- One of two upright side plates that hold a drone's pilot camera between its deck and top plate. The same piece should fit both sides.
- Datum: the camera's tilt axis, midway between the plates; x aft, y up.
- The plates' facing sides are 45 mm apart, held by pillars. One pillar, 7 mm across, stands in line with each cheek at x = −29, and an M4 screw's head, 7.6 mm across, lies on the deck at x = 26. The deck is 2 mm thick, the top plate 3 mm.
- Slots 3.1 mm wide are cut for it. Deck: 10.1 mm long at x = −15 and 7. Top plate: 10.1 mm long at x = −15, 14.1 mm at x = 7.
- An M2 screw on the axis clamps camera, a spacer piece and cheek together.
- The spacer's 3.8 mm peg, 2.5 mm long, enters the cheek 6 mm from the axis, 20° below straight aft, and fixes its angle.
- The camera weighs 6 g. It must not rattle in flight.
- 1,000 a year.

A flat plate with tabs needs no screws of its own: the deck and top plate trap it. I rout it from 3 mm phenolic laminate, which is ample for a 6 g camera. Stock sheet can be 0.2 mm or more over size and would then not enter the 3.1 mm slots, so it must be bought sanded to between 2.9 and 3.0 mm.

The body is 45.1 mm high, 0.1 mm more than the pillars, so that the top plate clamps it and it cannot rattle. Errors in the two lengths could use up that 0.1 mm, so the pillars must be held to 45 ± 0.05 mm and the body to between 45.1 and 45.2 mm: at least 0.05 mm of squeeze is then left. Tabs stop 0.1 mm short of the plates' outer faces. The longer upper tab at the rear will not enter the deck's slots, so the cheek cannot go in upside down. Beside each tab a 1.3 mm radius relief lets the shoulders seat flat, since a cutter leaves a round corner.

The axis hole is 2.2 mm for the M2 screw. The peg's hole is 4.2 mm, which allows for a printed peg. Front and rear edges are waisted by 4 mm between the tabs. Nothing differs between its two faces, so one piece serves left and right.

The part in CadQuery (millimetres):

```python
"""Nose cheek. Drawn flat about the camera's axis: x runs aft, y up."""

import math
import cadquery as cq

PRINT_PLAY = 0.4
PLATE_T = 3
DECK_T = 2
STANDOFF_L = 45
PAD_R = 5
CHEEK_FRONT = -207
CHEEK_BACK = -164
CHEEK_WAIST = 4
CHEEK_TABS, TAB_PLAY, TAB_RELIEF = (-198, -176), 0.1, 1.3
LOWER_TABS, UPPER_TABS = (10, 10), (10, 14)  # lengths: the long one keeps a cheek from going in upside down
CHEEK_H = STANDOFF_L + 0.1  # a little taller than the standoffs, so that the top plate clamps it
CAMERA_Y = -183
CAMERA_MOST = 40
PEG_D = 3.8
PEG_AT = 6
CAMERA_WASHER = (2.2, 5, 1)  # bore, outside, thickness of the washer under the M2 screw's head; the axis hole has the same bore


def polar(r, angle):
    return r * math.cos(math.radians(angle)), r * math.sin(math.radians(angle))


def both_edges(half):
    """A closed outline from its +y half."""
    return [(x, -y) for x, y in half] + half[::-1]


front, back, half = CHEEK_FRONT - CAMERA_Y, CHEEK_BACK - CAMERA_Y, CHEEK_H / 2
edge = [(front + CHEEK_WAIST, half / 2), (front, half - CHEEK_WAIST), (front, half), (back, half), (back, half - CHEEK_WAIST), (back - CHEEK_WAIST, half / 2)]
cheek = (
    cq.Workplane("XY")
    .polyline(both_edges(edge))
    .close()
    .extrude(PLATE_T)
    .edges("|Z")
    .filter(lambda e: abs(e.Center().y) < half - 1)
    .fillet(PAD_R)
)

for side, lengths, depth in ((-1, LOWER_TABS, DECK_T), (1, UPPER_TABS, PLATE_T)):
    for y, length in zip(CHEEK_TABS, lengths):
        tab_h = depth - TAB_PLAY
        reliefs = (
            cq.Workplane("XY")
            .center(y - CAMERA_Y, side * half)
            .rarray(length + 2 * TAB_RELIEF, 1, 2, 1)
            .circle(TAB_RELIEF)  # cutter relief, so that the shoulders seat
            .extrude(PLATE_T)
        )
        tab = (
            cq.Workplane("XY")
            .center(y - CAMERA_Y, side * (half + tab_h / 2))
            .rect(length, tab_h)
            .extrude(PLATE_T)
        )
        cheek = cheek.cut(reliefs).union(tab)

cheek = (
    cheek.faces(">Z")
    .workplane(origin=(0, 0, 0))
    .pushPoints([(0, 0)])
    .hole(CAMERA_WASHER[0])
    .pushPoints([polar(PEG_AT, -CAMERA_MOST / 2)])
    .hole(PEG_D + PRINT_PLAY)
)

result = cheek
```
